Two flat elements lie face to face, 0.2 mm apart, and share a row of holes. Another pin in the row already locates them. This one must add hold without fighting it, since the two rows may differ by up to 0.3 mm along their length.

Each element, in places a pair of thin ones, has a 5.1 mm hole through 7.8 mm, counterbored 6.2 mm wide and 0.8 mm deep at both faces. The pin carries up to 25 N across the row, in either direction, without rattle. Force along the row goes through the other pin. It is pushed in by hand, must stay in when the toy truck is shaken, and must pull out again for repairs. Nothing may stand out of the outer faces. Sixteen are needed, all for one truck a year.

A round pin would grip both ways and fight the one that locates. So this pin grips across the row only, on two lands 1.2 mm wide and 5.15 mm apart, 0.05 mm over the hole. Along the row it is 4.6 mm wide, which leaves 0.25 mm each way in each element. The 5.7 mm collar has the same room in its counterbores.

Each end is slit 6.4 mm deep and 1.2 mm wide, in line with the row, so the prongs spring in the direction that grips. Barbs 0.3 mm high catch the counterbore's shoulder, and a short ramp behind them lets the pin be pulled out. The tips narrow more than a centred pin would need, to find a hole that lies off its place. It is printed in PA12 lying down, so that the prongs bend along the layers. At 15.8 mm long it ends flush.

CAD program (build123d, mm):

```python
"""Diamond pin."""

import math
from build123d import *

P = 8  # stud and hole pitch
GAP = 0.1  # every element stays this far inside its grid cell
DIAMOND_LAND = 1.2  # a diamond stud or pin grips on two lands this wide
PIN_FLOAT = 0.25
PIN_BORE, PIN_SLIT, PIN_GAP = 2.9, 6.4, 1.2
HOLE_D = 5.1  # the system's pin hole is 4.9, but a sintered axle needs 0.3 of play in it
SINK_D = 6.2
SINK = 0.8
GRIP = 0.05  # interference of studs, axles and friction pins: 1 % of strain
LEAD = 0.3  # lead-in chamfers
BARB = 0.3


def axle_l(length):
    return length * P - 2 * GAP


def turned(*points):
    """The solid that a profile of (radius, z) sweeps about Z."""
    with BuildPart() as part:
        with BuildSketch(Plane.XZ):
            with BuildLine():
                Polyline(*points, close=True)
            make_face()
        revolve(axis=Axis.Z)
    return part.part


def lip(start, end, nose=GAP):
    """The barb of a prong on +X: the pin's own circle set off by BARB, so that it fades out toward the slit and sinks wholly into a hole.

    It rises from z = start on a ramp that lets the pin be pulled out again, and leads in from z = end, where it lies nose inside the pin's radius.
    """
    r = (HOLE_D + GRIP) / 2
    return turned((0, start), (r - BARB, start), (r, start + 0.2), (r, start + 0.25), (r - BARB - nose, end), (0, end)).moved(Pos(BARB, 0, 0))


def relieved(shape, x=0):
    """A pin's shank, or its barb about x, with its sides set back by PIN_FLOAT; a land stays at +X and at -X."""
    land, edge = math.sqrt((HOLE_D + GRIP) ** 2 - DIAMOND_LAND**2) / 2, DIAMOND_LAND / 2
    with BuildPart() as part:
        add(shape)
        with BuildSketch(Plane.XY.shift_origin((x, 0, 0))):
            with BuildLine():
                for side in (-1, 1):
                    ThreePointArc((-land, side * edge), (0, side * (HOLE_D / 2 - PIN_FLOAT)), (land, side * edge))
                    Polyline((side * land, edge), (side * HOLE_D, edge), (side * HOLE_D, -edge), (side * land, -edge))
            make_face()
        extrude(amount=2 * P, both=True, mode=Mode.INTERSECT)
    return part.part


length = 2
diamond = True

half, r, collar = axle_l(length) / 2, (HOLE_D + GRIP) / 2, (length / 2 - 1) * P
nose = PIN_FLOAT if diamond else GAP  # a diamond pin must find a hole that lies off its place
tip = [(r, half - 2 * LEAD), (r - BARB - nose, half), (0, half)]
shank, barb = turned(*[(x, -z) for x, z in reversed(tip)], *tip), lip(half - SINK, half, nose)
if diamond:
    shank, barb = relieved(shank), relieved(barb, BARB)
with BuildPart() as part:
    add(shank)
    with Locations((0, 0, collar)):
        Cylinder(SINK_D / 2 - (PIN_FLOAT if diamond else GAP), 2 * SINK)
    with Locations(*[Rot(flip, 0, turn) for flip in (0, 180) for turn in (0, 180)]):
        add(barb)
    Cylinder(PIN_BORE / 2, 2 * half, mode=Mode.SUBTRACT)
    with BuildSketch(Plane.XZ):
        with Locations((0, half), (0, -half)):
            SlotOverall(2 * PIN_SLIT, PIN_GAP, rotation=90)
    extrude(amount=P, both=True, mode=Mode.SUBTRACT)

result = part.part
```
